We need the back wall of a camera hood that stands on a field robot's roof. Take the middle of its lower edge as datum, z up.

The hood's skin is a 2 mm band of aluminium 5052, 540 wide and 365 high outside, with upper corners of R90. This wall closes the band's rear end against rain.

It also carries a ball camera of 1.8 kg on its inner face. The camera's base is 100 across and centred at x 0, z 183. It has four M5 threads at 30 either way from that centre, and its screws come from behind. The ball's centre lies 178 in front of the wall. Reckon with shocks of 3 g. Yearly need: 30.

This wall is a lid and a camera mount in one. At 3 g the camera pulls with 1.8 × 9.81 × 3 = 53 N. At 178 mm that makes 9.4 N m, or about 80 N on each screw of a pair, 60 mm from the other pair.

I use 2 mm 5052 sheet, the same alloy and thickness as the band, so the two weld well. The outline repeats the band's outside: 540 × 365 with R90 corners. The sheet then covers the band's end, and the weld runs along one flush edge.

Nothing needs a bend, so the piece is laser-cut flat. The only openings are four 5.5 holes for the camera's screws, and its base covers them from inside. The outline's edges are broken 0.3 on both sides before welding, while the blank is flat.

The part in CadQuery (millimetres):

```python
"""Arch rear."""

import cadquery as cq

CLEARANCE = {3: 3.4, 4: 4.5, 5: 5.5, 6: 6.6}
EDGE_BREAK = 0.3  # on the cut edges of panels and plates that a hand meets
SHEET = 2
ARCH_W = 540
ARCH_H = 365
ARCH_R = 90
BALL_Z = 183
BALL_SCREWS = 30

result = (
    cq.Workplane("XY")
    .box(ARCH_W, SHEET, ARCH_H, centered=(True, False, False))
    .edges("|Y and >Z")
    .fillet(ARCH_R)
    .faces("<Y or >Y")
    .edges()
    .chamfer(EDGE_BREAK)
    .faces("<Y")
    .workplane(origin=(0, 0, BALL_Z))
    .rect(2 * BALL_SCREWS, 2 * BALL_SCREWS, forConstruction=True)
    .vertices()
    .hole(CLEARANCE[5])
)
```
